Six winding ends of a three-phase motor are brought to this part, where the fitter connects them for 380 V or 220 V.

1. It carries six M5 brass hexagon bolts, 25 mm long, as studs, with threads up. Their heads are 8 mm across flats and 3.5 mm high, and mustn't turn when a nut is tightened from above.
2. Three equal links, 10 mm wide with holes 20 mm apart, must join the studs either along a row or across two rows.
3. It stands on the earthed metal floor of a box, held by two M5 pan-head screws 20 mm apart, 16 mm long, with 9.5 mm heads.
4. Measured from its centre, lead openings in the floor start 19 mm to each side, and an earth post 31.5 mm along.
5. At least 8 mm between live parts of different phases, and 5 mm from live parts to the floor.
6. Warm, at times damp air. 20,000 a year.

Nuts press on this part for years in a warm box, and a thermoplastic would creep under them. I use BMC, a glass-filled polyester that sets hard, pressed from a weighed charge.

The studs stand in two rows of three, 20 mm apart both ways, so the same links fit along and across. With links 10 mm wide, 10 mm stays free between neighbours.

The block is 60 x 38 x 14 mm and just fits between the lead openings. From below, each stud sits in a hexagonal pocket, 8.6 mm across flats at its mouth and 8.2 mm at its end, which stops its head from turning. The pocket is 10 mm deep and the head 3.5 mm high, so 6.5 mm of air remains to the floor. Above it, 4 mm of material carries the nut's clamping force.

The two fixing screws sit between the studs in wells, with their seats 7 mm above the floor. Their earthed heads therefore stay below the top face. Sides, pockets and wells have draft for the press tool.

The part in build123d (millimetres):

```python
"""Terminal board."""

from build123d import *

DRAFT = 1.5
BOARD_L, BOARD_W, BOARD_H, BOARD_DECK, BOARD_SEAT = 60, 38, 14, 4, 7
STUD_PITCH = 20
UP = (Align.CENTER, Align.CENTER, Align.MIN)
DOWN = (Align.CENTER, Align.CENTER, Align.MAX)

with BuildPart() as board:
    with BuildSketch():
        RectangleRounded(BOARD_L, BOARD_W, 4)
    extrude(amount=BOARD_H, taper=DRAFT)
    with BuildSketch():  # pockets keep the studs' heads from turning, 6.5 clear of the box
        with GridLocations(STUD_PITCH, STUD_PITCH, 3, 2):
            RegularPolygon(4.3, 6, major_radius=False)
    extrude(amount=BOARD_H - BOARD_DECK, taper=1.2, mode=Mode.SUBTRACT)
    with GridLocations(STUD_PITCH, STUD_PITCH, 3, 2):
        Cone(2.9, 2.6, BOARD_H, align=UP, mode=Mode.SUBTRACT)
    with Locations((0, 0, BOARD_SEAT)), GridLocations(STUD_PITCH, 0, 2, 1):
        Cone(5.4, 5.6, BOARD_H - BOARD_SEAT, align=UP, mode=Mode.SUBTRACT)
        Cone(2.9, 2.75, BOARD_SEAT, align=DOWN, mode=Mode.SUBTRACT)

result = board.part
```
